- Job: with a partner of the opposite hand, opens a finger joint of a prosthetic hand when its tendon lets go.
- The joint moves 0 to 90°; show the spring as fitted with the joint bent 48°.
- At a knuckle the pair lifts a digit whose weight makes about 9.5 N mm, against a slack spring that keeps 0.8 N on the tendon, 7 mm from the axis, plus friction. The tendon closes with 210 N mm, of which the pair may take a fifth.
- Room round the joint axis: over a bush head of 6.2 mm, inside a recess of 8.4 mm, 3.55 mm long.
- One end anchors in a groove, 1.8 mm wide, that reaches 12 mm from the axis. The other bears on a flat floor of the moving fork, 3.98 mm behind the axis.
- Dry indoor air; 60 a year.

The coil has to open the joint when straight, where it is wound least, yet cost little grip when bent. Wire of 0.55 mm in five turns at 3.7 mm radius gives 0.122 N mm per degree. Wound 70° with the joint straight, a pair gives 17 N mm. The digit's 9.5 and the slack spring's 0.8 × 7 = 5.6 take 15.1 of it, which leaves only 2 N mm for friction. At 90° of bend it gives 39 N mm, 19% of the tendon's torque.

The stress is then 32 × 19.5 / (π × 0.55³) ≈ 1200 MPa, which calls for hard-drawn 301 spring wire.

Bending adds up to a quarter turn. At a pitch of 0.57 mm the coil grows to 3.54 mm, just inside the room. It is 6.85 mm inside and 7.95 mm outside, clear of head and recess. The 11.2 mm leg lies in the groove; the 6 mm leg lies along the fork's floor. Both legs are square to the axis, so the whole spring is no longer than its coil. Legs that followed the coil's slope would run 0.27 and 0.15 mm past its ends, and at full bend the spring would take 3.96 mm, 0.41 mm more than the room.

CAD program (CadQuery, mm):

```python
"""Ring spring."""

import math

import cadquery as cq

POSE = {"index": (58, 58), "middle": (78, 48), "ring": (48, 90), "little": (48, 90), "thumb": (0, 0)}  # knuckle, outer joint
SPRING_WIRE, SPRING_R, SPRING_TURNS, COIL_GAP = 0.55, 3.7, 5, 0.02
SPRING_LEGS = (11.2, 6)
RELIEF_Y = -SPRING_R - SPRING_WIRE / 2


def winding(wire):
    """A return spring's radius and pitch. Whatever the wire, its short leg lies on the fork's floor."""
    return round(-RELIEF_Y - wire / 2, 3), round(wire + COIL_GAP, 3)


angle = POSE["ring"][0]
wire = SPRING_WIRE

turns, (radius, pitch) = [1] * SPRING_TURNS + [angle / 360] * (angle > 0), winding(wire)
coil = [
    cq.Wire.makeHelix(pitch, turn * pitch, radius, cq.Vector(0, 0, k * pitch)).Edges()[0]
    for k, turn in enumerate(turns)
]

# square to the axis: the legs add no length to the coil
start = cq.Vector(0, 1, 0)
end = cq.Vector(-math.sin(math.radians(angle)), math.cos(math.radians(angle)), 0)
coil_start, coil_end = coil[0].startPoint(), coil[-1].endPoint()
leg_start = coil_start - start * SPRING_LEGS[0]
long_leg = cq.Edge.makeLine(leg_start, coil_start)
short_leg = cq.Edge.makeLine(coil_end, coil_end + end * SPRING_LEGS[1])
path = cq.Wire.assembleEdges([long_leg, *coil, short_leg])

result = (
    cq.Workplane("ZX", origin=leg_start.toTuple())
    .circle(wire / 2)
    .sweep(path, isFrenet=True, transition="transformed")
)
```
